- Lower half of a driverless truck's sensor post. Heights are from the floor.
- It is welded to a flange at 667 and a cap at 1,332. A mast 60 square stands inside its top, resting on an M6 cross screw from the back at 1,182.
- The mast is clamped from the front by M6 screws at x ±15, heights 1,208 and 1,312.
- Allow for 10 kg above it, centred at 1,750, and braking at up to 7 m/s². A navigation scanner there must hold its angle.
- Front threads: M5 at x ±24, heights 950 and 1,161; M4 at x ±29, 1,254, and x ±28, 1,039.
- Cables enter at the front centre, through 11 holes at 1,165, 1,254 and 1,296, and 18 holes at 715 and 1,020.
- An M10 antenna base in each side at 885.
- 300 a year.

The post has to be stiff, carry cables inside and take screws in its face. Square steel tube does all three, and needs only sawing to 665, drilling in a jig and tapping.

At 90 x 90 x 5 it leaves 80 inside, which gives the 60 mast 10 all round for leads and packing. The 5 wall holds M4 and M5 screws by a full diameter of thread.

Braking puts 10 x 7 = 70 N on the mast's load, 1,083 above the flange. That is 76 N m on about 43,000 mm³, under 2 MPa. Stiffness matters more: the tube's top tilts by less than 0.01°.

The clamp screws pass through 6.6 holes, because they take hold in the mast and not in the post.

The part in build123d (millimetres):

```python
"""Lower post."""

from build123d import *

BODY_TOP = 657
POST_W = 90
POST_WALL = 5
POST_TOP = 1335
POST_FLANGE = (170, 116, 10)
WAY_D = 11
PLUG_WAY_D = 18
SHEET_T = 3
MAST_Z = 1185
MAST_SLOT = 15
CLAMP_Z = (1208, 1312)
SIGNAL_Z = 1254
SHELF_Z = 1135
CAMERA_Z = 1020
ANTENNA_Z = 885
SCREEN_BRACKET_Z = 950
CLEARANCE = {3: 3.4, 4: 4.5, 5: 5.5, 6: 6.6, 8: 9, 10: 11, 12: 13.5}
X = Vector(1, 0, 0)
Y = Vector(0, 1, 0)
SIDES = (-1, 1)
CUT = Mode.SUBTRACT


def drill(points, way, d, depth):
    add([Solid.make_cylinder(d / 2, depth, Plane(p, z_dir=way)) for p in points], mode=CUT)


CLAMP_HOLES = [(s * MAST_SLOT, z) for s in SIDES for z in CLAMP_Z]
POST_Z = BODY_TOP + POST_FLANGE[2]
POST_R = 2 * POST_WALL
SIGNAL_HOLES = [(s * 29, SIGNAL_Z) for s in SIDES]
SHELF_HOLES = [(s * 24, SHELF_Z + 26) for s in SIDES]
CAMERA_HOLES = [(s * 28, CAMERA_Z + 19) for s in SIDES]
SCREEN_HOLES = [(s * 24, SCREEN_BRACKET_Z) for s in SIDES]
POST_WAYS = {"spot": 1296, "signal": SIGNAL_Z, "sounder": SHELF_Z + 30, "camera": CAMERA_Z, "screen": 715}
LAMP_WAYS, PLUG_WAYS = ("spot", "signal", "sounder"), ("camera", "screen")
MAST_REST_Z = MAST_Z - 3  # a screw through the post's back, on which the mast stands

half = POST_W / 2
with BuildPart() as post:
    with BuildSketch(Plane.XY.offset(POST_Z)):
        RectangleRounded(POST_W, POST_W, POST_R)
        RectangleRounded(POST_W - 2 * POST_WALL, POST_W - 2 * POST_WALL, POST_R - POST_WALL, mode=CUT)
    extrude(amount=POST_TOP - SHEET_T - POST_Z)
    for points, d in ((CLAMP_HOLES, CLEARANCE[6]), (SHELF_HOLES + SCREEN_HOLES, 5), (SIGNAL_HOLES + CAMERA_HOLES, 4)):
        drill([(x, -half, z) for x, z in points], Y, d, POST_WALL)
    for ways, d in ((LAMP_WAYS, WAY_D), (PLUG_WAYS, PLUG_WAY_D)):
        drill([(0, -half, POST_WAYS[way]) for way in ways], Y, d, POST_WALL)
    drill([(0, half, MAST_REST_Z)], -Y, 6, POST_WALL)
    drill([(-half, 0, ANTENNA_Z)], X, 10, POST_W)

result = post.part
```
